We need the piece that closes the end of a square bridge beam and carries a removable connector panel. The beam is a steel tube, 150 x 150 mm outside with a 4.5 mm wall and 9 mm outer corners. The panel is 144 x 144 mm and 2 mm thick. Measured from the tube's centre, it has four 6 mm holes for M5 x 10 screws at ±61 mm both ways. Behind it sit four socket nuts, 24 mm across flats, at ±27 mm both ways, and their wires and an earth strap run on into the tube. The panel comes off for service, with no access from behind. Stay inside the tube's outline. Loads are only plugs being pushed and pulled by hand. It lives beside a water channel and gets splashed. Four a year.

The frame becomes part of the welded beam, so it is the same S235 steel, laser-cut from 6 mm plate and painted with the beam, threads masked.

The outline is 144 mm square. That leaves a 3 mm step around the tube's end for a fillet weld, and still overlaps the tube's 141 mm opening by 1.5 mm on each side.

The window is 100 mm square. The socket nuts reach 27 + 13.9 = 40.9 mm from the centre, so 9 mm stays free around them for wires. The border is 22 mm wide, with the M5 threads in its middle at ±61 mm. Six millimetres of plate gives each screw about seven turns, which the 2 mm panel could not, and no loose nut is needed inside the tube.

CAD program (build123d, mm):

```python
"""Panel frame."""

from build123d import *

CAP = 144
CAP_T = 6
CAP_R = 6
CAP_WINDOW = 100
PANEL_SCREW = 61
UP = (0, 0, 1)
RIGHT = (1, 0, 0)
BACK = (0, 1, 0)
HANGING = (Align.CENTER, Align.CENTER, Align.MAX)
SIDES = (-1, 1)


def corners(x, y, about=(0, 0)):
    return [(about[0] + i * x, about[1] + j * y) for i in SIDES for j in SIDES]


def facing(point, way):
    """A place whose z axis points that way."""
    return Location(Plane(point, x_dir=BACK if way[0] else RIGHT, z_dir=way))


def level(points, z, way=UP):
    return [facing((x, y, z), way) for x, y in points]


def drilled(d, depth):
    Cylinder(d / 2, depth, align=HANGING, mode=Mode.SUBTRACT)


with BuildPart() as frame:
    with BuildSketch():
        RectangleRounded(CAP, CAP, CAP_R)
        RectangleRounded(CAP_WINDOW, CAP_WINDOW, CAP_R, mode=Mode.SUBTRACT)
    extrude(amount=CAP_T)
    with Locations(*level(corners(PANEL_SCREW, PANEL_SCREW), CAP_T)):
        drilled(5, CAP_T)

result = frame.part
```
